A stairlift's rail is bolted to hollow steel posts, and the bolt would crush the post if nothing stood inside it. Design the piece that takes the squeeze. The post is a rectangular tube, 60 mm deep along the bolt and 30 mm wide, with 3 mm walls. A 4 mm steel pad lies on its front face, and the piece must pass through the pad too. One end meets the rail's lug at the pad's face, the other a 24 mm washer at the post's rear face; both must end up flush. The bolt is M12, tightened to 38 kN. In service the rail adds a pull of up to 2.7 kN. The post is welded and then painted, and stands indoors. We need 600 a year.

Squeeze is the whole job, so a plain length of S355 tube is enough, 64 mm long when finished: the post's 60 and the pad's 4. It is sawn to 65 mm and stands proud at the washer's end until it is welded and dressed. A 60 mm tube may be 0.6 mm deeper than its nominal size, and a sleeve that ended below its face would leave the squeeze to the post's wall.

The bore is 13 mm, which lets an M12 bolt through with 1 mm to spare. Outside it is 20 mm, so it passes between the post's side walls, 24 mm apart, and its end lies fully under the washer. The 3.5 mm wall gives 181 mm² of steel. At 38 kN that is 210 MPa, and it would yield only at 64 kN, so the bolt keeps its tension, provided that both ends, and all else that the lug and the washer cover, are masked when the post is painted, and that the lug's end is bare too. At 38 kN bolt and sleeve give only some 0.2 mm between them, and paint creeping out from under the load would use up part of that. The outside is left as drawn, ready to be welded into the post at both ends and dressed flush. There is nothing to machine.

CAD program (CadQuery, mm):

```python
"""Post sleeve."""

import cadquery as cq

POST_D = 60
POST_SOCKET = (40, 70, 4)
BOTTOM_POST = (40, 80, 3)
SLEEVE_D, SLEEVE_WALL = 20, 3.5  # a sleeve yields at 64 kN, and its bolt is tightened to 38
SLEEVE_LS = [BOTTOM_POST[1], *2 * [POST_SOCKET[2] + POST_D], BOTTOM_POST[1], *2 * [POST_SOCKET[1]]]  # for each of the lift's six rail bolts; this sleeve is the second, the pad's 4 and the post's 60


def ring(bore, outside, height):
    return cq.Workplane("XY").circle(outside / 2).circle(bore / 2).extrude(height)


length = SLEEVE_LS[1]

result = ring(SLEEVE_D - 2 * SLEEVE_WALL, SLEEVE_D, length)
```
